- Pulls one finger of a robot hand from a cross bar in the forearm.
- Datum: the fork head's pin with the hand open; distances run toward the elbow.
- Fork head: M4 thread, mouth at 16 mm, 7 mm deep.
- Guide plate, 47 to 57 mm. A lock nut on the rod must stop against it after 21.9 mm of travel.
- Cross bar, 86 to 96 mm, with a lock nut under it. On top stand a 74 mm spring, a 0.8 mm washer and a 5 mm lock nut.
- A fixed wall begins at 201 mm.
- Load: 93 N pull in use, 178 N with the finger held open, and up to 50 N push if a finger jams.
- 50 a year; in plain view.

The fork's M4 thread sets the diameter, so I use 4 mm stainless 304 bar, which stays bright without a coating. It is cut to length and threaded at both ends.

The rod begins 10 mm from the pin, 6 mm inside the fork. The stack on the cross bar ends at 96 + 74 + 0.8 + 5 = 175.8 mm, so a length of 167 mm brings the tip to 177, just through the last nut. After 21.9 mm of travel the tip is at 198.9, 2.1 mm short of the wall.

The fork end has 20 mm of thread for the fork and the stop nut. The other has 100 mm, which reaches the nut under the cross bar. Between them the shank stays plain.

At 178 N the M4 stress area of 8.8 mm² sees 20 MPa. In push, a thread core of 3.1 mm over the full length buckles at roughly 300 N, six times the 50 N.

The part in FreeCAD (millimetres):

```python
"""Pull rod. z = 0 is its fork end, 10 mm from the fork head's pin; z runs toward the elbow."""

import FreeCAD as App
import Part
from FreeCAD import Vector

PULL_ROD_D = 4
PULL_ROD_L = 167


def make_pull_rod():
    return Part.makeCylinder(PULL_ROD_D / 2, PULL_ROD_L)


result = make_pull_rod()
Part.show(result)
```
